Design the rigid internal gear of a strain wave reducer, 10,000 a year. Datum: the bearing ring's face that it sits on; plus is toward the motor.

1. Its partner has 160 teeth, module 0.4, from 0 to +11 mm. Its tips stand at radius 32.0 when round, and a cam springs them 0.4 mm outward on two sides. Its flank is a convex 1.2 mm arc, from 10° to 42° pressure angle. Ratio 80; the partner must slide in round, at any angle.
2. Bearing ring: 68 mm seat, 3 mm deep, with an O-ring round its mouth. On a 77 mm circle it has sixteen M4 threads, the first at 11.25°, and four M3 threads, the first at 0°.
3. Motor flange: 85 mm pilot bore, face at +11.5 mm, clearance holes for the M4 bolts only.
4. Torque 245 Nm at worst, carried by friction under the M4 bolts. The bearing ring's load, 232 Nm tilting with 3,900 N across, also passes through this part to the motor flange.
5. Greased, indoors.

Ratio 80 with a 160-tooth partner means 162 teeth. Their tips stand at radius 32.03, so the round partner passes with 0.03 mm to spare. The roots, at 32.52, leave 0.12 mm beyond the sprung tips. Each flank is a chain of three arcs that follows the partner's path, so many teeth bear together.

Ductile iron suits a greased gear that runs against steel: its graphite helps when the film is thin, and it broaches cleanly. It is cast as a ring, then turned. The teeth run straight through for the broach, with a cone at each end; the one at the spigot leads the partner in.

A 67.97 mm spigot, 2.5 mm long, centres it in the bearing ring. Sixteen 4.5 mm holes pass the bolts and leave 3.7 mm of iron outside the tooth roots. The M3 heads sink in counterbores 3.5 mm deep, below the motor flange. Pilots and seating faces are ground, and the ring is blackened against rust.

CAD program (build123d, mm):

```python
"""Circular spline. The brief's datum, the bearing ring's face, is at z = 22; +z is toward the motor."""

import math
from build123d import *

BEARING_FRONT = 22
SPLINE_FRONT = 33.5
EDGE = 0.5  # chamfer of the outer edges
LEAD = 0.3  # lead-in of pilots and seats
HOLE_EDGE = 0.25
SPLINE_D, SPLINE_PCD, SPLINE_HOLES = 85, 77, 16
BOLT_HOLE = 4.5
SCREWS = 4
SCREW_HOLE = 3.4
COUNTERBORE_D, COUNTERBORE_DEPTH = 6, 3.5
PILOT_PLAY = 0.03  # comes off the spigot
SPIGOT_D = 68
SPIGOT_L = 2.5
MODULE, FLEX_TEETH = 0.4, 160
SPLINE_TEETH = FLEX_TEETH + 2
WAVE = MODULE  # how far the cam springs the flexspline out at the long axis, and in at the short one
SPLINE_ARCS = [(0.2, 34), (1.4, 20), (0.8, 35)]  # a round root, a hollow flank and a convex tip
FLEX_BORE, ROOT_WALL, TOOTH_H = 61.3, 0.7, 0.65
ENTRY_PLAY, TIP_CLEARANCE = 0.03, 0.12  # tip to tip while the flexspline is round, and tip to root in mesh
FLEX_ROOT_R = FLEX_BORE / 2 + ROOT_WALL
FLEX_TIP_R = FLEX_ROOT_R + TOOTH_H
SPLINE_TIP_R = FLEX_TIP_R + ENTRY_PLAY
SPLINE_ROOT_R = FLEX_TIP_R + WAVE + TIP_CLEARANCE
SPLINE_MOUTH_D, SPLINE_MOUTH_DEPTH = 66, 0.7
SPLINE_ANGLE = -8.4


def circle_points(pcd, count, start=0.0):
    """Centres of holes spaced evenly on a circle."""
    angles = [math.radians(start + k * 360 / count) for k in range(count)]
    return [(pcd / 2 * math.cos(a), pcd / 2 * math.sin(a)) for a in angles]


SPLINE_BOLTS = circle_points(SPLINE_PCD, SPLINE_HOLES, 180 / SPLINE_HOLES)
FRONT_SCREWS = circle_points(SPLINE_PCD, SCREWS)


def half_section(points):
    """Half section of a ring from its corners (radius, z)."""
    with BuildSketch(Plane.XZ) as sketch:
        with BuildLine():
            Polyline(*points, close=True)
        make_face()
    return sketch.sketch


def tooth_space(root_r, arcs, way):
    """The space between two teeth, centred on +x. way: 1 if it opens away from the axis, -1 if toward it."""
    with BuildSketch() as space:
        with BuildLine():
            end, tangent, angle = Vector(root_r, 0), Vector(0, 1), 90
            for radius, pressure_angle in arcs:
                arc = JernArc(end, tangent, radius, way * (pressure_angle - angle))
                end, tangent, angle = arc @ 1, arc % 1, pressure_angle
            mirror(about=Plane.XZ)
            Line(end, (end.X, -end.Y))
        make_face()
    return space.sketch


def spline_bore():
    """The toothed opening of the circular spline."""
    space = tooth_space(SPLINE_ROOT_R, SPLINE_ARCS, -1)
    with BuildSketch() as bore:
        Circle(SPLINE_TIP_R)
        with PolarLocations(0, SPLINE_TEETH, -SPLINE_ANGLE):
            add(space)
    return bore.sketch


r, spigot, rear = SPLINE_D / 2, (SPIGOT_D - PILOT_PLAY) / 2, BEARING_FRONT - SPIGOT_L
mouth, bore = SPLINE_ROOT_R + LEAD, spline_bore()
with BuildPart() as spline:
    revolve(half_section([
        (SPLINE_TIP_R, rear + mouth - SPLINE_TIP_R), (mouth, rear), (spigot - LEAD, rear), (spigot, rear + LEAD), (spigot, BEARING_FRONT),
        (r - EDGE, BEARING_FRONT), (r, BEARING_FRONT + EDGE), (r, SPLINE_FRONT - EDGE), (r - EDGE, SPLINE_FRONT),
        (SPLINE_MOUTH_D / 2, SPLINE_FRONT), (SPLINE_TIP_R, SPLINE_FRONT - SPLINE_MOUTH_DEPTH)]), Axis.Z)
    extrude(bore, SPLINE_FRONT, dir=(0, 0, 1), mode=Mode.SUBTRACT)
    with Locations(Plane.XY.offset(SPLINE_FRONT)):
        with Locations(*SPLINE_BOLTS):
            CounterSinkHole(BOLT_HOLE / 2, BOLT_HOLE / 2 + HOLE_EDGE, counter_sink_angle=90)
        with Locations(*FRONT_SCREWS):
            CounterBoreHole(SCREW_HOLE / 2, COUNTERBORE_D / 2, COUNTERBORE_DEPTH)
            CounterSinkHole(SCREW_HOLE / 2, COUNTERBORE_D / 2 + HOLE_EDGE, counter_sink_angle=90)

result = spline.part
```
